Wheel rim for an outdoor rover, 800 a year. It carries up to 118 N and passes 1.4 N m to the tyre. The wheels are black and stand in full sun.

Zero is the inboard side of the inner bearing, on the axle; distances run outboard.

- Two 40 x 52 x 7 bearings at 0 to 7 and 34 to 41 mm. Their inner rings are fixed on a tube with a 27 mm spacer between them, 43.5 mm across. The bearings must carry no preload along the axle.
- The tyre's middle is at 22 mm. It sits on 67 mm, and its beads grip 65 mm, 16 to 20 mm to either side of the middle. It is glued on.
- A driving plate faces the rim at 44.5 mm. Its six lugs reach in to 40 mm. They lie between radii of 27.8 and 30 mm and are 12.5 mm wide.

Heat decides how the bearings are held. ASA grows about 0.04 mm more than steel over 52 mm for every 10 K, so a press fit would let go in the sun. I make the seats 52.2 mm and bond the rings in.

The inner bearing's outer ring stops on a shoulder. The web ends at 33.8 mm, 0.2 mm short of the outer bearing, so the metal spacer alone sets the distance and the balls aren't preloaded.

The rim prints with its axle upright and without support. The shoulder and the upper sides of the two bead grooves therefore slope at 45°. The web's 49 mm bore clears the spacer.

The rim is 44 mm wide and so stays 0.5 mm off the driving plate. Six pockets, 4.5 mm deep, take the lugs with 0.3 mm of play round them. Each lug presses with 1.4 / (6 x 0.029) = 8 N, under 1 MPa on the plastic.

The model, in build123d:

```python
"""Rim."""

from math import radians, sin
from build123d import *

TRACK = 354
GAP = 0.3
RIM_W, RIM_D, BEAD_D, BEAD = 44, 67, 65, (16, 20)
WHEEL_OD = 52
WHEEL_W = 7
RIM_START = TRACK / 2 - RIM_W / 2
CIRCLIP_AT = RIM_START + RIM_W - 1
THRUST_T = 2
BEARINGS_AT = (RIM_START, CIRCLIP_AT - THRUST_T - WHEEL_W)
CONE_D = (60, 41)
DOGS, DOG_R, DOG_ANGLE, DOG_H = 6, 27.8, 24, 4
Z = Vector(0, 0, 1)


def figure(points, plane=Plane.XY):
    """A closed figure on a plane; a third number rounds that corner."""
    with BuildSketch() as sketch:
        with BuildLine():
            Polyline([p[:2] for p in points], close=True)
        make_face()
        for x, y, radius in (p for p in points if len(p) == 3):
            fillet(sketch.vertices().sort_by_distance((x, y, 0))[0], radius)
    face = sketch.face()
    return plane * (face if face.normal_at().Z > 0 else -face)


def section(points):
    """A half section (radius, height) to revolve about z."""
    return figure(points, Plane.XZ)


def dogs(more):
    with BuildSketch() as sketch:
        Circle(CONE_D[0] / 2 + more)
        Circle(DOG_R - more, mode=Mode.SUBTRACT)
        half = CONE_D[0] / 2 * sin(radians(DOG_ANGLE / 2)) + more
        add([figure([(20, -half), (40, -half), (40, half), (20, half)]).rotate(Axis.Z, 360 * k / DOGS) for k in range(DOGS)], mode=Mode.INTERSECT)
    return sketch.sketch


RIM_SEAT, RIM_WEB = WHEEL_OD / 2 + 0.1, WHEEL_OD / 2 - 1.5  # the outer rings are bonded in, since a press fit in ASA is lost in the sun
WEB_END = BEARINGS_AT[1] - RIM_START - 0.2  # short of the spacer, so that the balls carry no preload
RIM_INBOARD = [(RIM_SEAT + 0.5, 0), (RIM_SEAT, 0.5), (RIM_SEAT, WHEEL_W - 0.4), (RIM_WEB, WHEEL_W - 0.4 + RIM_SEAT - RIM_WEB)]  # the ring stops on a 45 degree shoulder
RIM_OUTBOARD = [(RIM_SEAT + 0.5, RIM_W), (RIM_SEAT, RIM_W - 0.5), (RIM_SEAT, WEB_END), (RIM_WEB, WEB_END)]

r, bead, middle = RIM_D / 2, BEAD_D / 2, RIM_W / 2
with BuildPart() as rim:
    revolve(section([(r - 0.4, 0), (r, 0.4), (r, middle - BEAD[1]), (bead, middle - BEAD[1]), (bead, middle - BEAD[0] - 1), (r, middle - BEAD[0]),
                     (r, middle + BEAD[0]), (bead, middle + BEAD[0]), (bead, middle + BEAD[1] - 1), (r, middle + BEAD[1]), (r, RIM_W), *RIM_OUTBOARD, *RIM_INBOARD[::-1]]))
    extrude(Plane.XY.offset(RIM_W) * dogs(GAP), DOG_H + 0.5, dir=-Z, mode=Mode.SUBTRACT)

result = rim.part
```
